Each jaw of a toy gripper ends in a flat plate with a soft facing. The child who builds it chooses whether the plate lies lengthwise or stands upright, and this part has to allow both.

- Facing: self-adhesive foam, 49 x 30 mm, over the whole front, which must be flat.
- Jaw: 3 mm thick, lying level, with a tenon 12 mm long and 2.8 mm high that enters from behind. Shoulders on both sides of the tenon bear on the back.
- Lengthwise, the tenon starts 19.5 mm behind the plate's front edge and lies on its centreline.
- Upright, the plate is turned by 90 degrees on the same tenon.
- Force: 2.5 N, spread over the facing.
- 40,000 a year.

The plate is as large as its facing, 49 x 30 mm, and 3 mm thick. That is just more than the tenon's height, so the tenon ends 0.2 mm below the front and the foam lies flat over it. Plywood, routed from the sheet, gives a good glue joint with the jaw.

Two positions call for two slots at right angles, and there is room to join them into a T. The long slot lies on the centreline and locates the tenon at its front end. The cross slot, 13 mm long and centred 34.4 mm from the front edge, takes the same tenon with the plate upright. Both are 3.2 mm wide, with corners of 0.8 mm radius and 0.4 mm of extra length for them.

The cross slot is the weakest place, but 8.5 mm of wood remains on each side, ample for 2.5 N.

The model, in build123d:

```python
"""Pad plate. x runs rearward from the front edge. The T-slot takes the jaw's tenon with the pad lengthwise or upright."""

from build123d import *

PLY = 3
SLOT = 3.2  # glued slot for one sheet
INSIDE_R, CORNER_ROOM = 0.8, 0.4  # a slot's corners are routed round, not die-cut square, and it runs on past what it takes
PAD_L = 49
PAD_H = 30
PAD_SLOT_FROM = 19.5
PAD_SLOT_L = 16.5
JAW_TENON_L = 12


def mortise(tenon_length):
    """A closed slot along x."""
    with BuildSketch() as shape:
        RectangleRounded(tenon_length + SLOT - PLY + 2 * CORNER_ROOM, SLOT, INSIDE_R)
    return shape.sketch


def notch(width=SLOT, length=30):
    """An open slot along +x; what it takes stops at the origin."""
    with BuildSketch() as shape:
        with Locations((-CORNER_ROOM, 0)):
            RectangleRounded(length, width, INSIDE_R, align=(Align.MIN, Align.CENTER))
    return shape.sketch


def at(x, y, angle=0):
    return Location((x, y), angle)


with BuildPart() as plate:
    with BuildSketch():
        Rectangle(PAD_L, PAD_H, align=(Align.MIN, Align.CENTER))
        with Locations(at(PAD_SLOT_FROM, 0)):
            add(notch(length=PAD_SLOT_L - SLOT / 2), mode=Mode.SUBTRACT)
        with Locations(at(PAD_SLOT_FROM + PAD_SLOT_L - SLOT / 2, 0, 90)):
            add(mortise(JAW_TENON_L), mode=Mode.SUBTRACT)
    extrude(amount=PLY)

result = plate.part
```
